A test machine keeps its mains controls in a compartment at the back, and this door closes it. Only a key may open it.

Datum is the middle of the opening, seen from outside. The opening is 670 wide and 270 high, from the compartment's floor to the panel above. That floor ends 20 mm behind the cabinet's outer plane; under the door itself lies the frame's rail, 2 mm lower. The door's face lies flush with the cabinet's outer plane, and the compartment's walls begin 15 mm behind that plane. Two weld-on lift-off hinges, 60 long, sit on the right, 82 above and 82 below the middle. Their axis is 333.5 to the right and 4 in front of the face. A 22 mm quarter-turn lock with flats 20 apart goes 290 to the left and 94 up; its tongue turns up behind a lip of the roof. An earth strap ends on an M4 stud 295 to the right and 69 up, on the inside.

The door carries only itself and its lock. Indoor use, 20 a year.

A flat sheet of this size would flap and rattle, and there are 15 mm of depth to use. The door is therefore a tray: 1.5 mm DC01, 664 × 262 mm, with a 15 mm flange folded on all four edges. That leaves 3 mm of gap at each side, 4 mm above and 6 mm below, over the rail. The flanges stop 4.5 mm short of each corner, clear of the next bend, so the press brake can fold all four without the sheet tearing.

The lock's hole is 22.5 mm with flats 20.3 apart, so the lock body cannot turn with the key. A 4 mm hole takes the pressed earth stud.

The door weighs about 2.4 kg. Its weight pulls on the hinges with 24 N × 333 / 164 = 49 N. Laser cutting and folding need no tool of their own at 20 a year. Powder coat follows once the hinge halves are welded on, with the stud masked.

CAD program (CadQuery, mm):

```python
"""Control door. The origin is the middle of its outer face; seen from outside, x points left and y up, and z points into the cabinet."""

import cadquery as cq

THIN = 1.5
DOOR_W = 664
DOOR_DEPTH = 15
CONTROL_DOOR_H = 262
LOCK_AT = (290, 94)
LOCK_D = 22
LOCK_FLATS = 20
DOOR_EARTH_AT = (-295, 200)
STUD_D = 4


def folded(half, depth, t, plane):
    """The section of a sheet with a flange at each end; the inside bend radius is t."""
    return (
        cq.Workplane(plane)
        .moveTo(-half, depth)
        .lineTo(-half, 2 * t)
        .tangentArcPoint((-half + 2 * t, 0), relative=False)
        .lineTo(half - 2 * t, 0)
        .tangentArcPoint((half, 2 * t), relative=False)
        .lineTo(half, depth)
        .lineTo(half - t, depth)
        .lineTo(half - t, 2 * t)
        .tangentArcPoint((half - 2 * t, t), relative=False)
        .lineTo(-half + 2 * t, t)
        .tangentArcPoint((-half + t, 2 * t), relative=False)
        .lineTo(-half + t, depth)
        .close()
    )


def tray(width, height, depth):
    """Thin sheet with its face on z = 0 and four flanges toward +z; the corners are relieved."""
    sides = folded(width / 2, depth, THIN, "XZ").extrude(height / 2 - 3 * THIN, both=True)
    ends = folded(height / 2, depth, THIN, "YZ").extrude(width / 2 - 3 * THIN, both=True)
    return sides.union(ends)


# cut-out of a quarter-turn lock
lock = (
    cq.Workplane("XY")
    .center(*LOCK_AT)
    .circle((LOCK_D + 0.5) / 2)
    .extrude(THIN)
    .intersect(cq.Workplane("XY").center(*LOCK_AT).rect(LOCK_FLATS + 0.3, 2 * LOCK_D).extrude(THIN))
)

earth_stud = (
    cq.Workplane("XY")
    .center(DOOR_EARTH_AT[0], DOOR_EARTH_AT[1] - CONTROL_DOOR_H / 2)
    .circle(STUD_D / 2)
    .extrude(THIN)
)

door = tray(DOOR_W, CONTROL_DOOR_H, DOOR_DEPTH).cut(lock).cut(earth_stud)

result = door
```
